A small rack piston turns the hand of a sprue picker. Its bore runs right through an aluminium housing, and one of these parts closes each end, lets the air in and stops the piston. Datum: the housing's end face, on the bore's axis.

- Bore: 20 mm, eased to 21 mm at the mouth.
- Seal: an O-ring 21 × 1.5 in a recess of the housing, 24 mm across and 1.2 mm deep.
- Housing threads: four M3, on a 22 mm square.
- Piston: must stop with its end 5.9 mm inside the face.
- Cushion: a urethane ring 16 × 8 × 3 mm, to stand 1 mm proud of its seat, with an air slot 2 mm wide and 1 mm deep across the side that meets the piston.
- Air: an M5 fitting on the axis, up to 0.8 MPa, which must reach the piston at rest.
- Room: the housing's nearest edge is 16 mm from the axis.
- 800 a year.

One piece can be lid, port and stop. It is a 30 mm square plate, 5 mm thick, with a round spigot that reaches into the bore, milled from 6061 bar with the spigot up.

The spigot's length sets the turn of the hand. The piston must stop at 5.9 mm and the cushion stands 1 mm proud, so the spigot is 4.9 mm long. At 19.9 mm across it centres itself in the bore, and its chamfered rim helps it in.

The cushion is glued into a recess 16 mm wide and 2 mm deep. The M5 port runs through the middle into the ring's bore, and the ring's slot leads on over the spigot's rim, so air reaches a piston that rests on the cushion both inside the ring and round it.

Pressure on the O-ring's 24 mm circle lifts the cap with 452 mm² × 0.8 MPa = 362 N, about 90 N for each M3 screw. The plate's face round the spigot is left plain, because the housing holds the seal.

CAD program (CadQuery, mm):

```python
"""Wrist cap. Its spigot points along z and holds the cushion that stops the rack piston."""

from math import radians
import cadquery as cq

LEAD = 0.5  # lead-in chamfer on bores and shaft ends
CLEAR = {3: 3.4, 4: 4.5, 5: 5.5, 6: 6.6, 8: 9, 10: 11, 12: 13.5}  # ISO 273 medium
WRIST_TURN = 90
WRIST_W = 76
PISTON_D = 20
AIR_ROOM_D = 16  # recess that holds the cushion
CUSHION_T, CUSHION_PROUD = 3, 1  # urethane rings that stop the rack
MODULE = 1
TEETH = 18
RACK_L = 50
CAP_W = 30
CAP_T = 5
CAP_SCREW = 11
PITCH_R = MODULE * TEETH / 2
RACK_TRAVEL = radians(WRIST_TURN) * PITCH_R
CAP_SPIGOT = round((WRIST_W - RACK_L - RACK_TRAVEL) / 2 - CUSHION_PROUD - 0.02, 1)
CAP_SPIGOT_D = PISTON_D - 0.1
CAP_TAP = 5

plate = (
    cq.Workplane("XY", origin=(0, 0, -CAP_T))
    .rect(CAP_W, CAP_W)
    .extrude(CAP_T)
    .edges("|Z")
    .fillet(3)
    .faces(">Z")
    .workplane(origin=(0, 0, 0))
    .rarray(2 * CAP_SCREW, 2 * CAP_SCREW, 2, 2)
    .hole(CLEAR[3])
)

result = (
    plate.faces(">Z")
    .workplane(origin=(0, 0, 0))
    .circle(CAP_SPIGOT_D / 2)
    .extrude(CAP_SPIGOT)
    .faces(">Z")
    .edges()
    .chamfer(LEAD)
    .faces(">Z")
    .workplane(origin=(0, 0, 0))
    .cboreHole(CAP_TAP, AIR_ROOM_D, CUSHION_T - CUSHION_PROUD)
)
```
